A floor-cleaning robot of 2.9 kg runs into furniture and skirting boards at 0.3 m/s. This part is the first thing to touch them, and should spare both the paint and the bumper.

- It sits on the bumper's upright outer face, a cylinder of 173.8 mm radius. Heights count from the bumper's lower edge.
- This curved face covers 89.5 degrees to each side of straight ahead.
- An infrared window, flush with the bumper, begins at 10.7 mm and must stay uncovered.
- It may stand out at most 5 mm from the bumper.
- It rubs along walls for hours, indoors, with some damp and sunlight.
- Needed: 50,000 a year.

The strip must be soft and must last in damp and sunlight, which suits black EPDM. It is moulded to the bumper's curve, so it lies on without being bent and does not pull at its ends.

It is 10.5 mm high, which stops 0.2 mm short of the window. The upper part stands 1.5 mm proud of the bumper and takes the contact. The lowest 2 mm stands only 0.9 mm proud. The section is widest at 2.6 mm height, where the mould parts, and narrows both ways from there.

It covers 87.5 degrees to each side. That leaves about 6 mm of the curved face bare at each end, so the strip does not run past it. The back is a plain cylinder, which gives adhesive its full area.

The part in CadQuery (millimetres):

```python
"""Rubbing strip. Here z counts from the floor, so the bumper's lower edge is at z = 22.5; straight ahead is -y."""

import cadquery as cq

BUMPER_R = 173.8
BUMPER_Z = 22.5
WINDOW_Z = (33.2, 59.5)
RUB_R, RUB_SPAN = 175, 87.5

top = WINDOW_Z[0] - 0.2
profile = (
    cq.Sketch()
    .polygon([
        (BUMPER_R, BUMPER_Z),
        (RUB_R - 0.3, BUMPER_Z),
        (RUB_R - 0.3, BUMPER_Z + 2),
        (RUB_R + 0.3, BUMPER_Z + 2.6),
        (RUB_R + 0.2, top),
        (BUMPER_R, top),
        (BUMPER_R, BUMPER_Z),
    ])
    .vertices(">(1, 1, 0)")  # upper outer corner
    .fillet(0.8)
    .reset()
)

result = (
    cq.Workplane("XZ")
    .placeSketch(profile)
    .revolve(2 * RUB_SPAN, (0, 0, 0), (0, 1, 0))
    .rotate((0, 0, 0), (0, 0, 1), -RUB_SPAN - 90)
)
```
